Spare stations on a valve manifold must be shut until a valve is bought. Datum: x from the tube face, y from the station's middle, z from the sole, in mm.

- Flat deck at z 34.5 up to x 74, then a step down to z 28.
- Five air slots at x 28 to 52 and a hole at x 70, all with rubber seals already in the deck. Supply, to 1.0 MPa, stands at x 40 and x 70.
- An electrical socket at x 103.5 in the step. Its ring seal, 7.6 × 10.2 outside, needs pressing from above at z 28.
- Threaded M3 inserts, 5 deep, at (21.5, +6) and (58.5, −6); screws are M3 × 12.
- Stations repeat every 16. The neighbours' screw heads, 5.6 wide, stand at (21.5, −10) and (58.5, +10). The neighbours are 15.7 wide too; their flanks swell 0.8 beside those screws, and are hollowed 1 beside this station's.
- It must not be possible to fit it the wrong way round.
- Hosed down; 60,000 a year.

One plate closes both levels. Die-cast aluminium A380 gives the post, rib and tray in one shot, and stays stiff between two screws 39 mm apart.

The plate is 15.7 mm wide in a 16 mm pitch. It is a tray, 7.2 mm high with a 2.5 mm floor and a rim about as thick, so most walls stay even. Full-height islands carry the screws, which leaves 4.8 mm of an M3 × 12 in the insert. The flanks swell beside its own screws and are hollowed 1 mm where the neighbours' heads stand. The rim thins to 1.3 mm in the hollows, and 0.8 mm is left outside each screw hole; both spots are short enough for A380 to fill.

Tray and post are open at the top and have no drain, so water stands in them after hosing. Bare A380 would pit there, so the plate is painted.

A hollow post reaches down to the step and presses the socket's seal. That seal pushes back with about 40 N, 45 mm beyond the nearer screw, and bends the plate's end up by about 0.07 mm. The post is longer than the step is deep by as much.

The two screw holes also match when the plate is turned round. A rib, 3 mm deep, hangs just behind the deck's edge. Turned round, it lands on the deck and the plate can't seat.

The part in CadQuery (millimetres):

```python
"""Blanking plate. Shuts the ports and the feeder of a spare station."""

import math

import cadquery as cq

LENGTH = 110
WALL = 2.5
DECK, STEP_X, STEP_Z = 34.5, 74, 28
MOUNT_Y = 6
MOUNTS = [(21.5, MOUNT_Y), (58.5, -MOUNT_Y)]
BOSS_R = 3.6
FEED_X = 103.5
FEED_PAD = (7.6, 10.2)
BODY_X = 6
BODY_W = 15.7
RELIEF_W = 6.8
RELIEF_H = 1
SWELL_H = 0.8
MOUNT_HOLE = 3.2
LEG_X = STEP_X + 0.5
CORE_DRAFT = 1
FLANK_ANGLE = math.radians(50)


def level(z, x=0, y=0):
    return cq.Workplane("XY", origin=(x, y, z))


def rounded(width, height, r):
    return cq.Sketch().rect(width, height).vertices().fillet(r)


def trapezoid(z, x, y, way, width, height):
    """A trapezoid that rises from y towards way, its foot drawn out 2 mm behind y."""
    foot = width / 2 + 2 / math.tan(FLANK_ANGLE)
    top = width / 2 - height / math.tan(FLANK_ANGLE)
    return level(z).polyline(
        [
            (x - foot, y - 2 * way),
            (x + foot, y - 2 * way),
            (x + top, y + height * way),
            (x - top, y + height * way),
        ]
    ).close()


def valve_body(end, height, draft):
    """Seen from above: it swells round its own screws and gives way to its neighbours'."""
    half = BODY_W / 2
    lean = height * math.tan(math.radians(draft))
    body = (
        level(DECK, (BODY_X + end) / 2)
        .rect(end - BODY_X, BODY_W)
        .extrude(height, taper=draft)
    )
    for x, y in MOUNTS:
        way = y / MOUNT_Y
        swell = trapezoid(DECK, x, way * half, way, RELIEF_W - 0.6, SWELL_H)
        body = body.union(swell.extrude(height, taper=draft))
        # The hollow in a flank that clears the neighbour's screw, widest at the top
        relief = trapezoid(
            DECK + height,
            x,
            -way * half,
            way,
            RELIEF_W + 2 * lean / math.sin(FLANK_ANGLE),
            RELIEF_H + lean,
        )
        body = body.cut(relief.extrude(-height, taper=draft))
    return body


def fillet_at(body, z, r):
    """Rounds the edges that lie at height z."""
    return body.edges().filter(lambda e: abs(e.Center().z - z) < 0.01).fillet(r)


BLANK_T, BLANK_END, BLANK_PRESS = 7.2, LENGTH - 0.5, 0.07  # the post is longer by what the gasket lifts it
BLANK_KEY, BLANK_KEY_H = (LEG_X + 1, LEG_X + 3, -4, 4), 3  # hangs behind the step, and lands on the deck if the plate is turned round

plate = valve_body(BLANK_END, BLANK_T, 2 * CORE_DRAFT)

tray = (
    cq.Sketch()
    .push([((BODY_X + BLANK_END) / 2, 0)])
    .rect(BLANK_END - BODY_X - 4, BODY_W - 2 * WALL)
    .reset()
    .push(MOUNTS)
    .rect(2 * BOSS_R, 2 * BOSS_R, mode="s")
    .reset()
    .vertices()
    .fillet(1.4)
)
plate = plate.cut(
    level(DECK + BLANK_T).placeSketch(tray).extrude(WALL - BLANK_T, taper=5)
)
plate = fillet_at(plate, DECK + WALL, 0.8)

post = (
    level(STEP_Z - BLANK_PRESS, FEED_X)
    .placeSketch(rounded(*FEED_PAD, 1))
    .extrude(DECK - STEP_Z + BLANK_PRESS, taper=-2 * CORE_DRAFT)
)
u0, u1, v0, v1 = BLANK_KEY
key = (
    level(DECK, (u0 + u1) / 2, (v0 + v1) / 2)
    .placeSketch(rounded(u1 - u0, v1 - v0, 0.8))
    .extrude(-BLANK_KEY_H, taper=3 * CORE_DRAFT)
)
plate = plate.union(post).union(key)

sole = plate.faces("|Z").faces(cq.selectors.AreaNthSelector(-1)).val()
plate = plate.newObject(
    [edge for wire in sole.innerWires() for edge in wire.Edges()]
).fillet(0.8)

plate = plate.cut(
    level(DECK + WALL, FEED_X)
    .placeSketch(rounded(FEED_PAD[0] - 3, FEED_PAD[1] - 3, 1.5))
    .extrude(STEP_Z - DECK, taper=5)
)
plate = fillet_at(plate, STEP_Z + WALL, 0.8)

for x, y in MOUNTS:
    plate = plate.cut(
        cq.Workplane(
            obj=cq.Solid.makeCone(
                MOUNT_HOLE / 2 + 0.15, MOUNT_HOLE / 2, BLANK_T, pnt=cq.Vector(x, y, DECK)
            )
        )
    )

result = plate
```
